- Job: closes the lower end of a slewing bearing housing, keeps its grease in, and holds the fixed stem of an air swivel on the slewing axis.
- Datum: the housing's lower end face. It has a 101 mm bore, 25 mm deep, and four M4 threaded holes on a 110 mm circle.
- The stem comes from below. It has an M24 × 1.5 thread, 15 mm long, under a 28 mm hexagon whose shoulder seats on the cap. That shoulder may lie 7 to 12 mm below the datum, so that the stem's thread stays clear of the spindle's end and its O-rings stay in the spindle.
- The stem's 15.75 mm nose runs in a 16 mm bore in the turning spindle, whose end is 9 mm above the datum.
- Room: a 120.6 mm bore surrounds the cap.
- Load: 120 N downward from the air in the swivel.
- Indoors, greased on top. 60 a year.

The stem's nose has only 0.125 mm of room all round in the spindle, so the cap must centre it. A 100.95 mm register, 4 mm high, enters the 101 mm bore with 0.05 mm of play. Four screws in 4.5 mm holes then only hold the cap up; at 30 N each they have little to do.

The plate is 118 mm across, 1.3 mm clear of the surrounding bore on each side, and 8 mm thick, which puts the stem's shoulder inside its allowed band. Plate and register together give the M24 × 1.5 thread 12 mm of length, and their top stays 5 mm below the spindle.

It is turned from a sawn disc of S235, so register and thread can share one axis, then drilled and zinc-plated. The stress is too low to ask for a better steel.

The part in CadQuery (millimetres):

```python
"""Neck cap. z points up from the plate's underside; the housing's end face, the datum, is at z = 8."""

import cadquery as cq

TAPER_OD = 100
CAP_D, CAP_T, CAP_REGISTER, CAP_PCD = 118, 8, 4, 110
EDGE = 0.5
NECK_CAP_PORT = 24  # M24x1.5, tapped through
NECK_CAP_HOLES = 4.5

cap = (
    cq.Workplane("XY")
    .circle(CAP_D / 2)
    .extrude(CAP_T)
    .edges("%CIRCLE")
    .chamfer(EDGE)
    .faces(">Z")
    .workplane()
    .circle((TAPER_OD + 0.95) / 2)
    .extrude(CAP_REGISTER)
    .faces(">Z")
    .edges()
    .chamfer(EDGE)
)

cap = cap.faces(">Z").workplane().hole(NECK_CAP_PORT)
cap = cap.faces("<Z").workplane().polarArray(CAP_PCD / 2, 0, 360, 4).hole(NECK_CAP_HOLES)

result = cap
```
